Under the floor of a tipping hopper, this part joins the floor to the outer end of a hinge pin. There is one per side. Lengths and heights are from the hinge axis, widths from the hopper's centre line.

- Floor underside: 33 mm above, flat from 464 mm behind to 358 mm ahead.
- Base: its side is 406 mm out, and the fixed hinge tube ends at 410 mm. The part swings past outside them, through 111°.
- Pin: 30 mm, with its cotter 445 mm out.
- Cross plate: 20 mm thick and 78 mm deep under the floor, with its rear face 100 mm ahead. A slot 26.5 mm wide and 23 mm deep lets the part through.
- At 111° a stuck load drives the cross plate against the base's underside, close beside this part, with up to 150 kN in all. The part then takes 45 kN from the pin.
- Yearly need: 2,000.

Since this rail swings beside the base, nothing behind the hinge limits its depth, and it can run almost the whole length of the flat floor: 814 mm, laser cut from 25 mm S355. With 3 mm of end play it lies from 413 to 438 mm out, inside the cotter.

The cross plate needs support where it strikes the base. I therefore let the hinge lug run forward at its full depth, 68 mm under the floor, until it butts on the cross plate and backs all but 10 mm of its height.

Around the 31 mm pin hole at least 17 mm of metal remains, and 45 kN on 30 × 25 mm gives a pressure of 60 MPa. Behind the lug the rail is 35 mm deep, then tapers to 8 mm at its rear end, where there is little left to carry. The nose through the slot goes from 23 to 3 mm deep. A 100 mm radius eases the step into the lug.

The model, in FreeCAD:

```python
"""Long rail. Its lug runs on at full depth, and braces the cross plate where that meets the base.

x runs forward from 485 mm behind the hinge axis, and z up from the floor's underside, 33 mm above the axis.
y = 0 is the middle of the rail's thickness, 425.5 mm out from the hopper's centre line.
"""

from math import cos, radians, tan
import FreeCAD as App
import Part
from FreeCAD import Vector

HEAVY = 20
FRONT_X = 455
PIN_D = 30
PIN_PLAY = 1
RECEIVER_D = 60
RAIL_T = 25
HINGE_DROP = 33
BORE = PIN_D + PIN_PLAY
HINGE_X = FRONT_X + RECEIVER_D / 2
CROSS_X = 605
RAIL_REAR, RAIL_KNEE, RAIL_FRONT = 21, 250, 835
RAIL_H, RAIL_NECK, RAIL_HEEL, RAIL_TIP = 35, 23, 8, 3  # depths
LONG_LUG = 35
LUG_SLOPE = 22
CROSS_REAR = CROSS_X - HEAVY


def lug_run(radius, depth):
    """How far from the hinge the sloping edge of a lug has risen to this depth below the floor."""
    return (HINGE_DROP + radius / cos(radians(LUG_SLOPE)) - depth) / tan(radians(LUG_SLOPE))


def edge_at(shape, x, z):
    """The edge whose middle lies nearest to this point of the rail's mid-plane."""
    point = Vector(x, 0, z)
    return min(shape.Edges, key=lambda edge: edge.CenterOfMass.distanceToPoint(point))


depth = HINGE_DROP + LONG_LUG
lug_top_x = HINGE_X - lug_run(LONG_LUG, RAIL_H)
lug_bottom_x = HINGE_X - lug_run(LONG_LUG, depth)

# Its shoulder butts on the cross plate; its nose runs through to the front bend of the floor.
outline = [
    (RAIL_REAR, 0),
    (RAIL_REAR, -RAIL_HEEL),
    (RAIL_KNEE, -RAIL_H),
    (lug_top_x, -RAIL_H),
    (lug_bottom_x, -depth),
    (CROSS_REAR, -depth),
    (CROSS_REAR, -RAIL_NECK),
    (CROSS_X, -RAIL_NECK),
    (RAIL_FRONT, -RAIL_TIP),
    (RAIL_FRONT, 0),
]
points = [Vector(x, -RAIL_T / 2, z) for x, z in outline]
rail = Part.Face(Part.makePolygon(points + points[:1])).extrude(Vector(0, RAIL_T, 0))
rail = rail.makeFillet(100, [edge_at(rail, lug_top_x, -RAIL_H)])
rail = rail.makeFillet(LONG_LUG, [edge_at(rail, lug_bottom_x, -depth)])

bore = Part.makeCylinder(
    BORE / 2, RAIL_T + 2, Vector(HINGE_X, -RAIL_T / 2 - 1, -HINGE_DROP), Vector(0, 1, 0)
)
result = rail.cut(bore)
Part.show(result)
```
